- Job: outer left cover of a bench instrument, between its lid, front surround and rear panel.
- Datum: x from the centre plane (left is negative), y back from the front, z up from the bench; mm.
- Frame wall: outer face at x = -200, 6 thick. It has 7 mm holes for M4 screws from inside at (y, z) = (70, 60), (165, 285), (365, 450), (490, 520), and an M4 thread at (424, 73), reached from outside.
- The lid's outer face is at x = -210; the panel must lie flush with it.
- Lid edge, a smooth curve through (310, 548), (283, 480), (259, 409), (227, 364), (180, 332), (124, 308), (82, 289). The surround's edge goes on through (45, 256), (29, 211), (23, 124) to (23, 12). Leave a visible gap of 1 to 2.
- Top cover starts at z = 550; rear panel ends at y = 528.5.
- Indoors, 15 to 35 °C, wiped with 70% ethanol. No load but handling.
- 200 a year.

The S-shaped front edge and 200 pieces a year suit polyurethane, vacuum cast in a silicone mould and painted. The skin is 4 mm thick, from x = -206 to -210, and its front edge is the neighbours' curve shifted 1.4 mm back and 1.4 mm down.

Bosses 22 mm across bridge the 6 mm between wall and skin. Four hold M4 inserts in pockets 7.5 mm deep, which leaves 2.5 mm of plastic, so nothing shows outside. The fifth takes the outside screw: a 16 mm counterbore, 5.6 mm deep, sinks a 4 mm head and a 1.6 mm washer flush.

Cast polyurethane varies by about 0.3%, or 1.9 mm over the 623 mm between the end screws, which is under 1 mm at each end. The wall's 7 mm holes give an M4 screw 1.5 mm each way, and the panel's own through hole is 7 mm too. A 1 mm chamfer breaks the outer edge.

CAD program (CadQuery, mm):

```python
"""Left panel."""

import cadquery as cq

CAST_CLEAR, WASHER_T = 7, 1.6  # M4 screws of cast covers have wide holes and washers, for 0.3% of shrinkage
HALF, DEPTH, SKIRT, SEAM, SKIN, GAP = 210, 530, 12, 289, 4, 1.4
HOOD_EDGE = [(310, 548), (283, 480), (259, 409), (227, 364), (180, 332), (124, 308), (82, SEAM)]
CHEEK_EDGE = [(82, SEAM), (45, 256), (29, 211), (23, 124), (23, SKIRT)]
WALL_X = 194
WALL_T = 6
PANEL_SCREWS, OUTER_SCREW = [(70, 60), (165, 285), (365, 450), (490, 520)], (424, 73)


def shifted(points, by):
    return [(x + by[0], y + by[1]) for x, y in points]


outside = cq.Workplane("YZ", origin=(-HALF, 0, 0))
inside = cq.Workplane("YZ", origin=(-(WALL_X + WALL_T), 0, 0))

upper = shifted(HOOD_EDGE, (GAP, -GAP))
lower = shifted(CHEEK_EDGE[:-1], (GAP, -GAP)) + [(CHEEK_EDGE[-1][0] + GAP, SKIRT)]

panel = (
    cq.Workplane("YZ", origin=(-HALF, 0, 0))
    .moveTo(*upper[0])
    .spline(upper[1:], includeCurrent=True)
    .spline(lower[1:], includeCurrent=True)
    .lineTo(DEPTH, SKIRT)
    .lineTo(DEPTH, upper[0][1])
    .close()
    .extrude(SKIN)
    .faces("<X")
    .edges()
    .chamfer(1)
)
panel = panel.copyWorkplane(inside).pushPoints(PANEL_SCREWS + [OUTER_SCREW]).circle(22 / 2).extrude(-7)

# Room for M4 inserts and the tips of their screws.
panel = panel.copyWorkplane(inside).pushPoints(PANEL_SCREWS).cboreHole(4.2, 5, 6, depth=7.5)

panel = panel.copyWorkplane(outside).pushPoints([OUTER_SCREW]).circle(16 / 2).cutBlind(SKIN + WASHER_T)
panel = panel.copyWorkplane(outside).pushPoints([OUTER_SCREW]).circle(CAST_CLEAR / 2).cutBlind(10)

result = panel
```
